- Bottom plate at the front of a guided vehicle; it carries two casters, the electrics and the bumper. 200 a year.
- Datum: vehicle centre at ground level; x rearward, y right, z up.
- Casters: top faces at z 72, M6 on a 52 square about (-300, ±200), up to 910 N each.
- Welded frame: cross plate at x -118; walls stand on the floor at y ±160.
- Shell drops over it: inside at x -388.5 and y ±268.5, corner radius 53.5.
- Bumper outside the shell: M5 at y 0, ±130, z 49; lead bush 10 across at y -105. Behind it a shim, 1 to 3 thick, fills the gap between this plate and the shell.
- M4 fixings: (-362,-70), (-362,110), (-243,-70), (-256,110), (-156,-70), (-156,-2), (-326,±40), (-275,±42), (-186,-256), (-186,-188), (-223,196), (-137,196), (-249,191), (-249,221).
- Grommet for a 32 hole at (-354,-98). Speaker at (-186,-222) sounds downward.
- A panel on top sheds heat at x -232 to -166, y ±120. Its screw tips may protrude at x -241 and -155 (y -104, -36, 32, 74, 110) and at (-310,26), (-310,116).
- Wet floors.

The plate has to join casters, frame and bumper, so floor and bumper mount are one piece: 4 mm S235, cut by laser, with the front edge folded down. It is welded into the frame and powder coated against the wet.

The folded apron is 420 mm wide, between the shell's corners, and reaches down to z 30. Its outer face lies at x -386.5, 2 mm inside the shell, and the side edges keep the same 2 mm, so the shell drops over. The inside bend radius is 4 mm.

Four millimetres give an M4 thread nearly six turns, so the light fittings screw straight into the plate. An M6 would get only four, so the casters have 8.7 mm holes for pressed-in nuts.

A window of 66 x 240 mm opens the panel's underside to the air. Twelve 8 mm holes clear its screw tips, and a 40 mm hole lets the speaker be heard.

CAD program (CadQuery, mm):

```python
"""Front floor."""

import cadquery as cq

SIDES = (-1, 1)
ENDS = (-1, 1)
CORNERS = [(end, side) for end in ENDS for side in SIDES]
CLEARANCE = {3: 3.4, 4: 4.5, 5: 5.5, 6: 6.6, 8: 9}
CLINCH = {4: (5.4, 7.9, 2), 6: (8.7, 11, 4)}  # self-clinching nuts: shank, body and height
LENGTH, WIDTH, CORNER_R = 780, 540, 55
SHELL_T = 1.5
END_X, SIDE_Y = LENGTH / 2, WIDTH / 2
INNER_X, INNER_Y, INNER_R = END_X - SHELL_T, SIDE_Y - SHELL_T, CORNER_R - SHELL_T
CORNER_X = END_X - CORNER_R
BUMPER_Z = 49
BUMPER_SCREW_YS, BUMPER_LEAD_Y, BUMPER_LEAD_HOLE_D = (-130, 0, 130), 105, 10
PLATE_T = 4
FLOOR_Z, FLOOR_GAP = 72, 2
FLOOR_TOP = FLOOR_Z + PLATE_T
APRON_X, APRON_Y, APRON_Z = INNER_X - FLOOR_GAP, 210, 30
BAY_X0 = -114
GROMMET_D = 32
FLOOR_WINDOW = -232, -166, -120, 120  # the panel shuts it, and gives the drivers' heat to the air under the vehicle
FLOOR_GROMMET = (354, 98)
CASTER_X = 300
CASTER_Y = 200
CASTER_PITCH = 52
CASTER_HOLES = [(a * CASTER_PITCH / 2, b * CASTER_PITCH / 2) for a, b in CORNERS]
TAPE_SCREW_X = 326
TAPE_SCREW_Y = 40
READER_X = -275
READER_SCREWS = [(READER_X, side * 42) for side in SIDES]
PANEL_SCREWS = [(-362, -70), (-362, 110), (-243, -70), (-256, 110), (-156, -70), (-156, -2)]
DRIVER_X = -198
DRIVER_YS = (-104, -36, 32)
DRIVER_PITCH = 86
DRIVER_SCREWS = [(DRIVER_X + a * DRIVER_PITCH / 2, y) for y in DRIVER_YS for a in (-1, 1)]
RADIO_Y = 110
BUS_Y = 74
RADIO_SCREWS, BUS_SCREWS = ([(DRIVER_X + a * DRIVER_PITCH / 2, y) for a in (-1, 1)] for y in (RADIO_Y, BUS_Y))
DIN_X = -310
DIN_Y = 71
DIN_SCREWS = [(DIN_X, DIN_Y + a * 45) for a in (-1, 1)]
PANEL_THREADS = DRIVER_SCREWS + RADIO_SCREWS + BUS_SCREWS + DIN_SCREWS
TIP_HOLE_D = 8  # panel and floor clear the tips of each other's screws
SPEAKER_X = -186
SPEAKER_Y = -222
SPEAKER_D = 54
SPEAKER_PITCH = 68
SPEAKER_SCREWS = [(SPEAKER_X, SPEAKER_Y + a * SPEAKER_PITCH / 2) for a in (-1, 1)]
BRAKE_RELAY_X = -180
BRAKE_RELAY_Y = 196
BRAKE_RELAY_SCREWS = [(BRAKE_RELAY_X + a * DRIVER_PITCH / 2, BRAKE_RELAY_Y) for a in (-1, 1)]
DIODE_X, DIODE_Y = -249, 206
DIODE_PITCH = 30
DIODE_HOLES = [(0, a * DIODE_PITCH / 2) for a in (-1, 1)]
DIODE_SCREWS = [(DIODE_X + x, DIODE_Y + y) for x, y in DIODE_HOLES]


def span(x0, x1, y0, y1):
    """A block as thick as the floor, by its edges."""
    return (
        cq.Workplane("XY", origin=(0, 0, FLOOR_Z))
        .center((x0 + x1) / 2, (y0 + y1) / 2)
        .rect(abs(x1 - x0), abs(y1 - y0))
        .extrude(PLATE_T)
    )


def floor_plate():
    """A floor from its bulkhead to the apron that carries the bumper."""
    plate = (
        span(-APRON_X, APRON_X, FLOOR_GAP - INNER_Y, INNER_Y - FLOOR_GAP)
        .edges("|Z")
        .fillet(INNER_R - FLOOR_GAP)
        .intersect(span(3 * PLATE_T - APRON_X, BAY_X0 - PLATE_T, -WIDTH, WIDTH))
    )
    # sheet that is bent square, with an inside radius of its own thickness
    apron = (
        cq.Workplane("XZ")
        .moveTo(-CORNER_X, FLOOR_TOP)
        .lineTo(-APRON_X + 2 * PLATE_T, FLOOR_TOP)
        .tangentArcPoint((-2 * PLATE_T, -2 * PLATE_T))
        .lineTo(-APRON_X, APRON_Z)
        .lineTo(-APRON_X + PLATE_T, APRON_Z)
        .lineTo(-APRON_X + PLATE_T, FLOOR_Z - PLATE_T)
        .tangentArcPoint((PLATE_T, PLATE_T))
        .lineTo(-CORNER_X, FLOOR_Z)
        .close()
        .extrude(APRON_Y, both=True)
    )
    return plate.union(apron)


def circles(plane, points, d):
    """Round cutters through the sheet that lies on this plane."""
    return plane.pushPoints(points).circle(d / 2).extrude(PLATE_T)


caster_screws = [(-CASTER_X + x, side * CASTER_Y + y) for side in SIDES for x, y in CASTER_HOLES]
tape_screws = [(-TAPE_SCREW_X, side * TAPE_SCREW_Y) for side in SIDES]
# the floor's M4 holes
floor_threads = (
    tape_screws + PANEL_SCREWS + SPEAKER_SCREWS + READER_SCREWS + BRAKE_RELAY_SCREWS + DIODE_SCREWS
)

apron_face = cq.Workplane("YZ", origin=(-APRON_X, 0, 0))
floor_face = cq.Workplane("XY", origin=(0, 0, FLOOR_Z))

result = (
    floor_plate()
    .cut(circles(apron_face, [(y, BUMPER_Z) for y in BUMPER_SCREW_YS], CLEARANCE[5]))
    .cut(circles(apron_face, [(-BUMPER_LEAD_Y, BUMPER_Z)], BUMPER_LEAD_HOLE_D))
    .cut(circles(floor_face, [(-FLOOR_GROMMET[0], -FLOOR_GROMMET[1])], GROMMET_D))
    .cut(circles(floor_face, floor_threads, 4))
    .cut(circles(floor_face, caster_screws, CLINCH[6][0]))
    .cut(span(*FLOOR_WINDOW).edges("|Z").fillet(15))
    .cut(circles(floor_face, [(SPEAKER_X, SPEAKER_Y)], SPEAKER_D - 14))
    .cut(circles(floor_face, PANEL_THREADS, TIP_HOLE_D))
)
```
